- This part passes torque from the end of a drive shaft to a flat crank that swings a weather cover.
- Datum: shaft axis and the crank's inner face.
- Shaft: stainless, 25 mm h7, ending 4 mm beyond the datum face, where it centres the crank. Its key is 8 x 7 x 22 mm with square ends, flush with the datum face.
- Crank: 10 mm aluminium, with four M6 screws on a 50 mm circle at 45° to the key, and two 8 mm dowels on the same circle, square to the key.
- Room behind the datum face: a steel wall at 18 mm with a 45 mm hole; a bearing's inner ring at 23 mm; four nuts on the wall, no nearer than 40 mm to the axis.
- Torque: 115 N m, in both directions, without backlash at the crank.
- Rain reaches it when the cover is open.
- 160 a year.

The key is the tightest point. 115 N m at 12.5 mm radius is 9.2 kN. On 3 x 22 mm of key flank that is 139 MPa, which 303 stainless carries. A hub that stopped in front of the wall, 16 mm long, would see 192 MPa, close to yield. So a 36 mm sleeve runs on through the 45 mm hole and uses the key's full 22 mm.

The flange is 64 mm across and 16 mm thick, which leaves 2 mm to the wall and 8 mm to the nuts. Two reamed 8 mm dowel holes carry the torque at 2.3 kN each, or 46 MPa in shear. Four M6 threads only clamp. The dowel holes are reamed together with the crank's, so there is no play between hub and crank, and the two stay a pair.

The bore and flange are turned in one chucking, then the keyway is broached. A radial M6 set screw presses on the key and stops the hub from sliding. 303 resists the rain and cuts freely.

The need for no backlash sets the keyway's width: 8 P9, 7.949 to 7.985 mm. In a free-fitting keyway of 8.04 mm an 8 mm key has at least 0.04 mm of play, and the crank rocks by 0.18° when the torque reverses. The set screw presses on the key's top and doesn't take that up. A stock key, 8 h9, can be as thin as 7.964 mm, so for each hub one is picked that is wider than the keyways of hub and shaft, and stoned to fit both without play. The hub is then pressed on over its key, and is drawn off by its M6 threads.

The part in CadQuery (millimetres):

```python
"""Crank hub."""

import cadquery as cq

SHAFT_D = 25
HUB_KEYWAY = 15.8
HUB_KEYWAY_W = 7.97  # P9; each key is fitted to it without play
HUB_KEY = 22
DOWEL_D = 8
HUB_D, HUB_T, HUB_SLEEVE, HUB_CIRCLE = 64, 16, 36, 50
LEAD_IN = 0.5
BEVEL = 0.5
HUB_BORE = SHAFT_D + 0.02  # H7

# Flange and sleeve
hub = (
    cq.Workplane("XY")
    .circle(HUB_D / 2)
    .extrude(HUB_T)
    .edges("%CIRCLE")
    .chamfer(BEVEL)
    .faces(">Z")
    .workplane()
    .circle(HUB_SLEEVE / 2)
    .extrude(HUB_KEY - HUB_T)
    .faces(">Z")
    .edges()
    .chamfer(BEVEL)
)

# Shaft bore, with a lead-in at the sleeve end
hub = (
    hub.faces(">Z")
    .workplane()
    .hole(HUB_BORE)
    .faces(">Z")
    .edges(cq.selectors.RadiusNthSelector(0))
    .chamfer(LEAD_IN)
)

# Reamed dowel holes with a lead-in at each end
hub = (
    hub.faces("<Z")
    .workplane()
    .polarArray(HUB_CIRCLE / 2, 90, 360, 2)
    .hole(DOWEL_D)
    .edges(cq.selectors.RadiusNthSelector(0))
    .chamfer(LEAD_IN)
)

# Screw holes
hub = hub.faces("<Z").workplane().polarArray(HUB_CIRCLE / 2, 45, 360, 4).hole(6)

keyway = cq.Workplane("XY").box(HUB_KEYWAY, HUB_KEYWAY_W, HUB_KEY, centered=(False, True, False))
radial_hole = cq.Workplane("YZ", origin=(0, 0, HUB_T / 2 + 1)).circle(6 / 2).extrude(HUB_D / 2)

result = hub.cut(keyway).cut(radial_hole)
```
